We need the upper half of a cooler's base: it clamps eight 6 mm heat pipes onto a copper plate and takes the pull of the socket brackets. Datum: the pipes' axes at z = 0, y along them, origin in the middle.

- Pipes at 6.8 mm pitch, soldered with 0.05 mm a side, straight to y = ±21 (the inner two to ±30), then bending up at radius 15 to 18. They stand upright by y = 39 to 46. The outer two start at x = ±23.8 and lean outward by 29°.
- The copper plate, 56 mm wide, meets the underside up to y = ±22. The processor's lid below it is 46 mm wide.
- Brackets lie against the underside, held by M3 screws from below at x = ±33.5, y = 0 and ±38.5. They turn up at y = ±44.5.
- Total pull 1,300 N; an end screw may see 520 N.
- A fan ring passes at z = 17.5.

Yearly need: 20,000.

The screws sit outside the pipes, but the pipes rise right between the end screws. So the frame is a block 59 mm long with four ears that reach out beside the pipes to y = ±43. It is 74 mm wide.

Seen from the side, the profile is constant: 10.5 mm high, ramping down to ears 5 mm thick. It can therefore be sawn from a 6063-T6 extrusion, then milled, drilled and tapped. Nickel plating lets solder wet it.

Across the middle, 650 N a side acts 22 mm from the lid's mean reaction. Over 44 x 7.45 mm above the grooves that gives 35 MPa. The ears see more: 520 N at 3 mm from the ramp's foot, on 5.8 x 5 mm, is 65 MPa, against a yield of about 170.

Beyond y = ±22 the underside is relieved by 6 mm, so that the pipes can start their bends. The ears are cut back by 1.2 mm where the outer pipes lean past.

The part in CadQuery (millimetres):

```python
"""Base frame."""

import cadquery as cq

frame_w, frame_l, frame_h = 74, 86, 10.5
ear_w, ear_h = 7, 5
block_l, ramp_l, ramp_r = 59, 6, 2
frame_half = [(block_l / 2, frame_h, 0.5), (block_l / 2 + ramp_l, ear_h, ramp_r), (frame_l / 2, ear_h, 0.4), (frame_l / 2, 0, 0.4)]
groove_l, relief_h, pocket_r = 44, 6, 4.5  # beyond the grooves the pipes bend up
scallop, scallop_l = 1.2, 10.5  # the ears are cut back where the outer pipes pass
bracket_x, bracket_y, bracket_mouth = 33.5, 38.5, 3.8
bracket_thread = 3
bracket_holes = [(s * bracket_x, y) for s in (-1, 1) for y in (-bracket_y, 0, bracket_y)]
pipe_d, pipe_pitch, row_y = 6, 6.8, 39.3
pipes = [(9, 45.5, 18, 15, 3.3), (20.5, row_y, 24, 18, 3.3), (32, row_y, 27.5, 18, 3.5), (43.5, row_y, 29, 18, 1.8)]
solder_gap = 0.1  # on the diameter
seat_d = pipe_d + solder_gap
groove_xs = [(k + 0.5 - len(pipes)) * pipe_pitch for k in range(2 * len(pipes))]


def pockets(width, length, y, height):
    """A pair of blocks with rounded corners, centred at y and -y."""
    return (
        cq.Workplane("XY")
        .pushPoints([(0, y), (0, -y)])
        .rect(width, length)
        .extrude(height)
        .edges("|Z")
        .fillet(pocket_r)
    )


outline = [(y, z) for y, z, r in frame_half] + [(-y, z) for y, z, r in reversed(frame_half)]
part = cq.Workplane("YZ").polyline(outline).close().extrude(frame_w / 2, both=True)
for y, z, r in frame_half:
    part = (
        part.edges("|X")
        .filter(lambda e: abs(abs(e.Center().y) - y) < 0.01 and abs(e.Center().z - z) < 0.01)
        .fillet(r)
    )

for start, top in ((block_l / 2, frame_h), (groove_l / 2, relief_h)):  # between the ears, then room for the bends
    part = part.cut(pockets(frame_w - 2 * ear_w, frame_l, start + frame_l / 2, top))
part = part.cut(pockets(frame_w - 2 * (ear_w - scallop), scallop_l, (block_l + scallop_l) / 2, frame_h))

grooves = (
    cq.Workplane("XZ")
    .pushPoints([(x, 0) for x in groove_xs])
    .circle(seat_d / 2)
    .extrude(frame_l / 2, both=True)
)
part = part.cut(grooves)

ear_holes = [(x, y) for x, y in bracket_holes if y]
block_holes = [(x, y) for x, y in bracket_holes if not y]
for plane, points in (
    (cq.Workplane("XY", origin=(0, 0, ear_h)), ear_holes),
    (cq.Workplane("XY", origin=(0, 0, frame_h)), block_holes),
    (cq.Workplane("XY").workplane(invert=True), bracket_holes),
):
    part = part.copyWorkplane(plane).pushPoints(points).cskHole(bracket_thread, bracket_mouth, 90)

result = part
```
